When a robot vacuum climbs over a door sill, its tail can come down on the edge. A small roller there lets it slide off, and this part holds the roller.

Take the roller's axis as the datum. The roller is 10 mm in diameter, with a hub 8 mm long, on a steel pin of 2 × 12 mm that mustn't turn or wander. The holder goes up into a pocket in the container's underside. The pocket is 14 mm long and 13.6 mm wide at its roof, 7.5 mm above the axis, and widens slightly downward. The underside's skin is 1.5 mm below the axis and rises behind it by 0.38 mm per millimetre; the floor is 11.5 mm below the axis.

The full robot weighs 31 N; count on half of that landing on the roller. Damp and grit. 100,000 a year.

Half the robot's weight, 15.5 N, pushes the roller up. So the holder bears flat on the pocket's roof, and the glue that keeps it there has little to carry: the weight of holder, roller and pin, and the tilt when an edge pushes the roller sideways. An edge that meets the roller at 45° pushes as hard sideways as up; 15.5 N at 7.5 mm below the roof is 116 N mm, or about 0.3 MPa at the rim of the glue, which is little for one that bonds ABS.

It is a fork in moulded ABS. The base, 13.8 × 13.4 mm and 1.5 thick, nearly fills the pocket and so finds its place by itself. Two cheeks, 8 mm wide and 2.5 thick, hang from it 8.4 mm apart, which leaves the hub about 0.25 mm on each side at the pin.

The pin presses into holes of 1.98 mm, made by a side pin in the tool. It is 12 mm long, so its ends lie 0.6 mm inside the cheeks' outer faces and it sits 1.74 mm deep in each. Each cheek takes 7.8 N on 2 × 1.74 mm, about 2.2 MPa, which is little for ABS. Below the axis the cheeks go on for 2.2 mm, the last 0.8 as a narrower tip, so 1.2 mm of plastic stays under the pin. The tips end 0.7 mm below the skin at the axis and up to 1.7 mm behind it, and the roller still stands 2.8 mm lower.

The part in OpenSCAD (millimetres):

```openscad
// Tail fork.

$fn = 96;

DRAFT = 0.6;  // degrees, on the cheeks; the thin base and the short tips have none
eps = 0.01;

// A block from start down to end; it narrows that way by the draft.
module pad(x0, x1, y0, y1, start, end, draft = DRAFT) {
    size = [x1 - x0, y1 - y0];
    height = start - end;
    inset = height * tan(draft);
    translate([(x0 + x1) / 2, (y0 + y1) / 2, start])
        mirror([0, 0, 1])
            linear_extrude(height = height,
                           scale = [1 - 2 * inset / size[0], 1 - 2 * inset / size[1]])
                square(size, center = true);
}

// The children on the right and on the left side.
module both() {
    children();
    mirror([0, 1, 0]) children();
}

difference() {
    union() {
        pad(-6.9, 6.9, -6.7, 6.7, 7.5, 6, 0);
        both() {
            pad(-4, 4, 4.2, 6.7, 6, -1.4);
            pad(-2.6, 2.6, 4.3, 6.6, -1.4 + eps, -2.2, 0);
        }
    }
    rotate([90, 0, 0])
        cylinder(d = 1.98, h = 16, center = true);
}
```
